Design the rear half of the cover under an inspection drone. Datum: hull centre, z up from the arms' plane, tail toward -y.

It closes against the hull's rim at z = -35.5, outline (x/128)^3.3 + (y/205)^3.3 = 1 drawn in by 5.5 mm, and against the front half at y = 0. Both joints take 1.5 mm foam. M3 threads wait in the rim at (±107, -68), (±84, -154) and (0, -189).

Inside, two posts end at z = -72.8 over (±25, -25); M3 screws come up through the cover into them, with the camera's mount below. A 50 x 50 mm fan blows in at (0, -146), screws 40 mm apart; a water-repellent mesh, 0.5 mm thick, lies between it and the cover's floor. Two M5 charge contacts with 16 mm heads sit at (±48, -150), and dock pins push each with 20 N. A push-in breather needs a 4 mm hole.

It works in rain from -20 to 45 degrees C. We build 100 a year.

PA12, powder printed and painted, suits a hundred deep shells a year with ribs, wells and slots. The general wall is 1.4 mm.

The floor lies at z = -74.2, so its inside meets the two posts. A bowl that rounds off toward the tail would have no flat floor at y = -150, where fan and contacts go. A block 150 mm wide therefore carries the floor back to y = -176.

The 20 N pins would bend a bare 1.4 mm floor. Each contact gets a ring 22 mm across, with ribs 1.6 mm thick and 9 mm high that run to the walls and to a cross beam.

The fan breathes through eleven slots, 2.5 mm wide, within its bore. Rim and centre flange leave 1 mm for the 1.5 mm foam, a squeeze of one third. The five rim screws sit in sunk wells, on 3 mm of material.

CAD program (build123d, mm):

```python
"""Rear belly, its tail toward -y as in the brief. The y of fan and contacts is listed as positive toward the tail, and changes sign where it is used."""

import functools
import math
from build123d import *

HULL_A, HULL_B, HULL_FULL = 128, 205, 3.3  # half width, half length, fullness of the plan
DRAFT = math.tan(math.radians(1))
DOME = (84, 65.5, 2.6)  # reach inward, height and fullness of the upper profile
BOWL = (74, 74.5, 2.5)
BAND_BOTTOM = -35.5
SHELL_WALL = 1.4
SEAM_GAP = 1
RIM_W = 5
RIM_T = 1.6
FLANGE_H = 4
FRAME_SCREWS = [(-107, -68), (107, -68), (0, -189)]
BELLY_SCREWS = [*FRAME_SCREWS, (-84, -154), (84, -154)]
LUG_D = 9
WELL_D = 6.8
SEAT_T = 3
COVER_HOLE = 3.9
BREATHER_AT, BREATHER_Z, BREATHER_HOLE, BREATHER_PAD = (84, -76), -71, 4, (9, 3.5)
TAIL = (150, -176, -90, 26)
CONTACTS, CONTACT_RING, CONTACT_RIB = [(-48, 150), (48, 150)], 22, (1.6, 9)  # outside the gimbal's sweep, on ribs
FAN = (50, 50, 15)
FAN_Y = 146
FAN_PITCH = 40
FAN_BORE = 47
VENT_W = 2.5
VENT_PITCH = 4
CLAMP_H = 21.25
PLATE_T = 1.52
LOWER_FACE = -CLAMP_H - PLATE_T
GIMBAL_POST = 50
BELLY_FLOOR = LOWER_FACE - GIMBAL_POST
BELLY_Z = BELLY_FLOOR - SHELL_WALL
GIMBAL_POSTS = [(x, y) for x in (-25, 25) for y in (-25, 25)]
CLEAR = {2: 2.4, 2.5: 2.9, 3: 3.4, 4: 4.5, 5: 5.5}
UP = (Align.CENTER, Align.CENTER, Align.MIN)
DOWN = (Align.CENTER, Align.CENTER, Align.MAX)


def aim(at, way=(0, 0, 1)):
    """A place whose z axis points along way."""
    return Plane(at, z_dir=way).location


def polar(r, angle):
    return r * math.cos(math.radians(angle)), r * math.sin(math.radians(angle))


def grid(dx, dy, at=(0, 0)):
    return [(at[0] + i * dx / 2, at[1] + j * dy / 2) for i in (-1, 1) for j in (-1, 1)]


FAN_SCREWS = grid(FAN_PITCH, FAN_PITCH, (0, FAN_Y))


def plan(inset, z=0):
    """The hull's outline, drawn in by inset."""
    ways = [polar(1, 90 + 7.5 * k) for k in range(48)]
    rays = [(c, s, (abs(c) ** HULL_FULL + abs(s) ** HULL_FULL) ** (-1 / HULL_FULL)) for c, s in ways]
    points = [Vector((HULL_A - inset) * c * r, (HULL_B - inset) * s * r, z) for c, s, r in rays]
    return Face(Wire([Edge.make_spline(points, periodic=True, parameters=list(range(49)))]))


def inset_at(z, wall=0):
    """How far the skin, or a face that lies wall under it, stands in from the widest line at height z."""
    reach, high, full = DOME if z > 0 else BOWL
    rise = min(abs(z) / (high - wall), 1)
    return reach - (reach - wall) * (1 - rise ** full) ** (1 / full) + DRAFT * abs(z)


@functools.cache
def hull_body(z0, z1, wall=0):
    """The solid hull between two heights, through sections at even steps along its profile."""
    fine = [(inset_at(z, wall), z) for z in (z0 + (z1 - z0) * k / 2000 for k in range(2001))]
    run = [0]
    for a, b in zip(fine, fine[1:]):
        run.append(run[-1] + math.dist(a, b))
    rows = [fine[min(range(2001), key=lambda i: abs(run[i] - run[-1] * k / 8))] for k in range(9)]
    return Solid.make_loft([plan(*row).outer_wire() for row in rows])


def front_half():
    return Solid.make_box(600, 300, 600, Plane((-300, -300, -300)))


def outward(at):
    """A place at a screw, its x axis square to the hull's wall."""
    x, y = at
    return Pos(x, y) * Rot(0, 0, math.degrees(math.atan2(y * abs(y / HULL_B) ** 1.3 / HULL_B ** 2, x * abs(x / HULL_A) ** 1.3 / HULL_A ** 2)))


def lug(at, z0, z1):
    """A screw boss with a web out to the wall."""
    with BuildPart() as boss:
        with BuildSketch(Plane.XY.offset(z0)):
            with Locations(outward(at) * Pos(15, 0)):
                SlotCenterToCenter(30, LUG_D)
        extrude(amount=z1 - z0)
    return boss.part


def seam_arch(seam, crown, outer, inner):
    """A cover's section where its halves meet, between two depths under the skin."""
    way = 1 if crown > seam else -1
    foot = seam + way * SEAM_GAP
    with BuildSketch() as arch:
        with BuildLine():
            ends = []
            for wall in (outer, inner):
                top = crown - way * wall
                heights = [top - (top - foot) * (1 - k / 12) ** 2.2 for k in range(13)]
                curve = Spline([(HULL_A - inset_at(z, wall), z) for z in heights])
                ends.append((curve @ 0, Line(curve @ 1, (0, top)) @ 1))
            for pair_of_ends in zip(*ends):
                Line(*pair_of_ends)
        make_face()
        mirror(about=Plane.YZ)
    return arch.sketch


def shell(seam, crown, screws, extra=(), extra_room=(), ribs=(), gap=SEAM_GAP, flange=FLANGE_H):
    """Half a cover from the seam to its flat crown, with a rim and a flange for the gaskets, and a sunk well for each screw."""
    way = 1 if crown > seam else -1
    edge = seam + way * SEAM_GAP
    with BuildPart() as cover:
        outside = hull_body(edge, crown)
        add([outside, *extra])
        room = hull_body(edge + way * RIM_T, crown - way * SHELL_WALL, SHELL_WALL).fuse(
            Solid.extrude(plan(inset_at(edge) + RIM_W + 2, seam), (0, 0, way * 4)), *extra_room)
        add(room.cut(*[lug(at, *sorted((seam - way, crown))) for at in screws], *ribs), mode=Mode.SUBTRACT)
        with Locations(*[aim((x, y, seam), (0, 0, way)) for x, y in screws]):
            Cylinder(LUG_D / 2 - 0.7, SEAM_GAP + 0.5, align=UP)
            Cylinder(COVER_HOLE / 2, SEAT_T, align=UP, mode=Mode.SUBTRACT)
        with Locations(*[aim((x, y, seam + way * SEAT_T), (0, 0, way)) for x, y in screws]):
            Cylinder(WELL_D / 2, 40, align=UP, mode=Mode.SUBTRACT)
        add(front_half(), mode=Mode.INTERSECT)
        with BuildSketch(Plane.XZ):  # the flange
            add(seam_arch(seam, crown, SHELL_WALL / 2, flange))
        extrude(amount=gap / 2 + RIM_T)
        split(bisect_by=Plane.XZ.offset(gap / 2))
    return cover.part


def belly_half(block, ribs=()):
    """With a pad for the breather."""
    with BuildPart() as belly:
        add(shell(BAND_BOTTOM, BELLY_Z, BELLY_SCREWS, belly_block(*block), belly_block(*block, SHELL_WALL), ribs))
        with Locations((*BREATHER_AT, BREATHER_Z)):
            Cylinder(BREATHER_PAD[0] / 2, BREATHER_PAD[1], align=UP)
            Cylinder(BREATHER_PAD[0] / 2, BREATHER_PAD[1], align=DOWN, mode=Mode.SUBTRACT)
            Cylinder(BREATHER_HOLE / 2, 2 * BREATHER_PAD[1], align=UP, mode=Mode.SUBTRACT)
    return belly.part


def belly_block(width, end, start, corner, wall=0):
    with BuildPart() as block:
        with BuildSketch(Plane.XY.offset(BELLY_Z + wall)):
            with Locations((0, (end + start) / 2)):
                RectangleRounded(width - 2 * wall, start - end - 2 * wall, corner - wall)
        extrude(amount=BAND_BOTTOM - BELLY_Z - 4)
    return block.solids()


def contact_ribs():
    """A ring round each charge contact, tied to the tail's walls and to a beam across the floor."""
    (thickness, height), beam = CONTACT_RIB, FAN[1] / 2 + 3 - FAN_Y
    with BuildPart() as ribs:
        with BuildSketch(Plane.XY.offset(BELLY_Z)):
            with Locations((0, beam)):
                Rectangle(2 * HULL_A, thickness)
            for x, y in CONTACTS:
                with Locations((x, beam)):
                    Rectangle(thickness, HULL_B / 2, align=(Align.CENTER, Align.MAX))
                with Locations((x, -y)):
                    Rectangle(HULL_A / 2, thickness, align=(Align.MIN if x > 0 else Align.MAX, Align.CENTER))
                    Circle(CONTACT_RING / 2)
                    Circle(CONTACT_RING / 2 - thickness, mode=Mode.SUBTRACT)
        extrude(amount=SHELL_WALL + height)
    return ribs.solids()


with BuildPart() as belly:
    add(belly_half(TAIL, contact_ribs()))
    with BuildSketch(Plane.XY.offset(BELLY_Z)):
        with Locations(*GIMBAL_POSTS, *[(x, -y) for x, y in FAN_SCREWS]):
            Circle(CLEAR[3] / 2)
        with Locations(*[(x, -y) for x, y in CONTACTS]):
            Circle(CLEAR[5] / 2)
        for x in range(-5 * VENT_PITCH, 6 * VENT_PITCH, VENT_PITCH):
            with Locations((x, -FAN_Y)):
                SlotOverall(2 * math.sqrt((FAN_BORE / 2 - 1) ** 2 - x ** 2), VENT_W, rotation=90)
    extrude(amount=3, mode=Mode.SUBTRACT)

result = belly.part
```
